This part carries a stacker's steered drive wheel with motor, gearbox and steering servo, and is lifted out with them by hoist. Datum: the steering axis, and the tops of two chassis bearers.

- Bearers: M12 fixings 247.5 mm to each side, 145 ahead and 25 behind the axis; 10 mm dowels 85 ahead.
- Slewing bearing, from below: 240 mm outside, top face 5 mm above the datum, twelve M8 on 217. Its inner ring and a 160 mm motor flange turn within 180 mm.
- Servo, from above: 70 mm pilot 178.75 mm to the right, looking ahead, four M8 on a 72 mm square. Its pinion meshes with a gear on the bearing.
- Two 16 mm stop pins at radius 132, 99.95° each side of dead ahead; an M12 x 1 switch at the same radius, dead ahead.
- Wheel load 8.6 kN.
- A bulkhead lies 169 ahead. Ballast lies 51 behind, with a round opening of radius 162; more than 270 to each side it comes forward to 5 behind.
- 300 a year.

Bearing, servo and bearers all lie in parallel planes, so a single thick plate joins them without a weld to warp it. It is laser-cut from 25 mm S355.

The outline is 530 x 212 mm, to cover both bearers, plus a round lobe of 150 mm radius that carries the bearing's rear and stays 12 mm inside the ballast's opening. A 186 mm hole clears the turning parts.

From below a seat of 240.1 mm is milled 5 mm deep. The seat and the servo's pilot are milled in one set-up, because their distance sets the gears' backlash.

Across the middle, the 8.6 kN wheel load gives about 770 N m. With the hole, the seat, the switch thread and two of the bearing's screw holes taken off, some 8,300 mm³ remain at the underside, so about 93 MPa.

The stop pins are pressed into 15.98 mm holes. Two M12 threads on opposite sides of the axis take the hoist's eye bolts.

The part in CadQuery (millimetres):

```python
"""Drive plate. The slewing ring's seat and the servo's pilot are milled in one set-up, and give the gears their backlash. Two tapped holes take the hoist's eye bolts.

The origin lies 675 ahead of the steering axis, level with the bearers' tops; x runs to the left, looking ahead, y to the rear and z up."""

import math
import cadquery as cq

BULKHEAD_Y, BULKHEAD_T = 500, 6
STEER_Y = 675
BALLAST_Y = 726
BALLAST_GAP = 4
BEARER_X = 235
BEARER_T = 25
BEARER_Y = (BULKHEAD_Y + BULKHEAD_T, BALLAST_Y - BALLAST_GAP)
BEARER_SCREW_Y, BEARER_DOWEL_Y, PILLAR_Y = 530, 590, 700
PLATE_T = 25
PLATE_RECESS = 5
PLATE_LOBE = 150
SERVO_PILOT = 70
PLATE_EYES = [(-170, 590), (170, 700)]
SLEW = (115, 240, 28)
SLEW_OUTER_PCD = 217
MODULE = 2.5
RING_TEETH = 123
PINION_TEETH = 20
PINION_X = -MODULE * (RING_TEETH + PINION_TEETH) / 2
SERVO_PITCH = 72
LUG_R = 132
LUG_D = 16
STEER_STOP = 93
CLEAR = {3: 3.4, 4: 4.5, 5: 5.5, 6: 6.6, 8: 9, 10: 11, 12: 13.5, 16: 18}
SIDES = (1, -1)


def sin(a):
    return math.sin(math.radians(a))


def cos(a):
    return math.cos(math.radians(a))


def ring_of(pcd, count, start=0, about=(0, 0)):
    return [(about[0] + pcd / 2 * cos(start + 360 * k / count), about[1] + pcd / 2 * sin(start + 360 * k / count)) for k in range(count)]


def grid_of(pitch, about=(0, 0)):
    return [(about[0] + u * pitch[0] / 2, about[1] + v * pitch[1] / 2) for u in SIDES[:1 + bool(pitch[0])] for v in SIDES[:1 + bool(pitch[1])]]


SERVO_SCREWS, ZERO_SWITCH = grid_of((SERVO_PITCH, SERVO_PITCH), (PINION_X, STEER_Y)), (0, STEER_Y - LUG_R)
BEARER_SCREWS, BEARER_DOWELS, PILLARS = (grid_of((2 * BEARER_X + BEARER_T, 0), (0, y)) for y in (BEARER_SCREW_Y, BEARER_DOWEL_Y, PILLAR_Y))
STOP_ANGLE = STEER_STOP + 2 * math.degrees(math.asin(LUG_D / 2 / LUG_R))
STEER_STOPS = [(s * LUG_R * sin(STOP_ANGLE), STEER_Y - LUG_R * cos(STOP_ANGLE)) for s in SIDES]
SLEW_SEAT = SLEW[1] + 0.1


def drive_plate_blank(pilot):
    front, rear = BEARER_Y[0] + 4, BEARER_Y[1]
    lobe = cq.Workplane("XY").moveTo(0, STEER_Y).circle(PLATE_LOBE).extrude(PLATE_T)
    piece = (
        cq.Workplane("XY")
        .moveTo(0, (front + rear) / 2)
        .rect(2 * (BEARER_X + BEARER_T + 5), rear - front)
        .extrude(PLATE_T)
        .edges("|Z")
        .fillet(10)
        .union(lobe)
    )
    for d, places in ((186, [(0, STEER_Y)]), (pilot, [(PINION_X, STEER_Y)]), (CLEAR[12], BEARER_SCREWS + PILLARS), (10.2, BEARER_DOWELS), (LUG_D - 0.02, STEER_STOPS), (12, [ZERO_SWITCH, *PLATE_EYES]),
                      (8, ring_of(SLEW_OUTER_PCD, 12, 0, (0, STEER_Y)) + SERVO_SCREWS)):
        piece = piece.cut(cq.Workplane("XY").pushPoints(places).circle(d / 2).extrude(PLATE_T))
    return piece


slew_recess = cq.Workplane("XY").moveTo(0, STEER_Y).circle(SLEW_SEAT / 2).extrude(PLATE_RECESS)

result = drive_plate_blank(SERVO_PILOT).cut(slew_recess)
```
